The rod carries an air cylinder's push and pull from the piston to a fork outside. Stations run from its outer tip, x = 0.

- Fork: 7/16-20 UNF, engaged to x = 13.4. A washer and jam nut follow, to x = 20.8.
- With the rod in, the cylinder's nose begins at x = 25.4. A wrench must hold the rod between nut and nose.
- A bushing for a 7/16 in rod and a rubber seal rub between x = 28.6 and 74.6 over the stroke.
- Piston: a pilot bore of 11.15 mm, 3 mm deep, ends at a seat at x = 102.9. Behind it a 5/16-24 UNF thread runs to x = 117.6, then opens into a hollow 4.2 mm deep.
- Loads: 1,960 N push, 1,790 N pull, and repeated end stops with 45 kg at 50 mm/s.
- The outside must not rust.
- 1,500 a year.

Stainless 303 doesn't rust indoors and cuts cleanly in the lathe, where both ends are turned and threaded. The running length is then ground centreless and polished for the seal.

One diameter, 11.11 mm, serves fork thread, bushing and piston pilot, so the rod needs no step until the piston.

Two flats, 9.53 mm across, run from x = 20.5 to 26.9. A thin wrench fits in the gap before the nose, and the flats end short of the bushing and seal.

The push goes through the shoulder at x = 102.9. The pull goes through the threaded stem, whose weakest section is the relief beside the shoulder: 6.5 mm across, 1,790 N / 33.2 mm² = 54 MPa. End blows add to that, so the relief is a full 1 mm radius, not a sharp corner. The stem's end chamfer stands just beyond the piston's thread, so the stem fills that thread to its far end.

CAD program (FreeCAD, mm):

```python
"""Rod. Origin at the tip. The piston is screwed onto the stem, against the shoulder, and bonded."""

import math

import FreeCAD as App
import Part
from FreeCAD import Vector

INCH = 25.4
STROKE = 1 * INCH
EDGE_BREAK = 0.3
ROD_D = 7 / 16 * INCH
STEM_D = 5 / 16 * INCH
TUBE_X, TUBE_L = 23.5, 62.5
SPIGOT_L = 7.5
POCKET_DEPTH = 2.0
PISTON_L = TUBE_L - 2 * (SPIGOT_L - POCKET_DEPTH) - STROKE
PISTON_X = TUBE_X + SPIGOT_L - POCKET_DEPTH + STROKE + PISTON_L / 2  # its middle, retracted
HUB_DEPTH = 4.2
PILOT_L = 3.0
ROD_TIP_X = -13 / 8 * INCH
ROD_L = PISTON_X - PISTON_L / 2 + HUB_DEPTH + PILOT_L - ROD_TIP_X  # tip to shoulder
ROD_CHAMFER = 1.0
FLATS_AF, FLATS_L, FLATS_FROM = 3 / 8 * INCH, 1 / 4 * INCH, 20.5
STEM_CORE_D, STEM_RELIEF_L = 6.5, 2.0  # a full-radius relief, for the blows at the ends of the stroke
STEM_CHAMFER = (STEM_D - STEM_CORE_D) / 2
STEM_L = PISTON_L - 2 * HUB_DEPTH - PILOT_L + STEM_CHAMFER


def section(outline):
    """Edges of a half section of a round piece, from (place along the axis, diameter) pairs."""
    return Part.makePolygon([Vector(x, d / 2, 0) for x, d in outline]).Edges


stem_end, relief_r = ROD_L + STEM_L, STEM_RELIEF_L / 2
# where the relief runs out into the stem
relief_end = ROD_L + relief_r + math.sqrt(relief_r**2 - (relief_r - STEM_CHAMFER) ** 2)
rod_edges = section([
    (0, 0),
    (0, ROD_D - 2 * ROD_CHAMFER),
    (ROD_CHAMFER, ROD_D),
    (ROD_L - EDGE_BREAK, ROD_D),
    (ROD_L, ROD_D - 2 * EDGE_BREAK),
    (ROD_L, STEM_CORE_D + STEM_RELIEF_L),
])
relief = Part.Arc(
    Vector(ROD_L, STEM_CORE_D / 2 + relief_r, 0),
    Vector(ROD_L + relief_r, STEM_CORE_D / 2, 0),
    Vector(relief_end, STEM_D / 2, 0),
).toShape()
stem_edges = section([
    (relief_end, STEM_D),
    (stem_end - STEM_CHAMFER, STEM_D),
    (stem_end, STEM_CORE_D),
    (stem_end, 0),
    (0, 0),
])
profile = Part.Face(Part.Wire(rod_edges + [relief] + stem_edges))
rod = profile.revolve(Vector(0, 0, 0), Vector(1, 0, 0), 360)

flat = Part.makeBox(FLATS_L, ROD_D, ROD_D, Vector(FLATS_FROM, -ROD_D / 2, FLATS_AF / 2))
for angle in (0, 180):
    rod = rod.cut(flat.rotated(Vector(0, 0, 0), Vector(1, 0, 0), angle))

result = rod
Part.show(result)
```
